Nine power leads leave each side of a drone's bus bar box, and rain must not follow them in. Design the seal for one side; 120 a year. Measure along the wall from its middle, and up from the deck. The flat wall is 228 long and 44 high. It has a 16 mm hole at 27, 33.9 high, for a 14 mm lead. Eight 11 mm holes for 9 mm leads lie at ±46, ±61, ±76 and ±91, all 29.9 high. The leads pass through once, at assembly, and then stay put, apart from vibration. Temperatures run from -20 to 40 °C outside, and higher beside loaded leads.

Nine separate grommets would each need fitting, and the 11 mm holes stand only 15 apart. One sheet over all of them is simpler: EPDM, 3 thick, which stays soft in frost and stands weather and warmth. It is bonded flat to the outside of the wall.

Its holes are 1 smaller than the leads, 13 and 8, so that the rubber grips each lead all round, while the wall's larger holes leave it free to give. A lead can then vibrate without chafing on the wall. Holes only 0.3 smaller would be too little to keep the rain out: a lead may come 0.3 thin and a hole in rubber be cut 0.2 wide, which would leave a gap of 0.2. With holes 1 smaller, the same lead and hole still have 0.5 of grip.

The sheet is 200 long, which leaves 3.5 beyond the wall's last holes for the bond. It runs from 9.9 up to the wall's top edge at 44, so there is a wide strip of glue below the leads and 2 mm above the wall's largest hole. It is cut by laser from sheet. Turned half round about the upright, the same piece fits the opposite wall.

The part in CadQuery (millimetres):

```python
"""Power seal."""

import cadquery as cq

POWER_BOX = (148, 228, 44)
SEAL_T = 3
BAR_T = 6.35
POST_H = 19.05
BATTERY_ROW = 27
ARM_ROWS = {-1: 46, 1: 76}
STACK_ROWS = {-1: 61, 1: 91}
LEAD_Z = POST_H + BAR_T + 4.5

POWER_LEADS = [(BATTERY_ROW, LEAD_Z + 4, 14), *[(pole * y, LEAD_Z, 9) for pole in (-1, 1) for rows in (ARM_ROWS, STACK_ROWS) for y in rows.values()]]

seal = (
    cq.Workplane("XY", origin=(0, LEAD_Z - 20, 0))
    .box(200, POWER_BOX[2] - (LEAD_Z - 20), SEAL_T, centered=(True, False, False))
    .edges("|Z")
    .fillet(3)
)
for y, z, d in POWER_LEADS:
    seal = seal.cut(cq.Workplane("XY").moveTo(y, z).circle((d - 1) / 2).extrude(SEAL_T))  # grips even a thin lead in a hole cut wide

result = seal
```
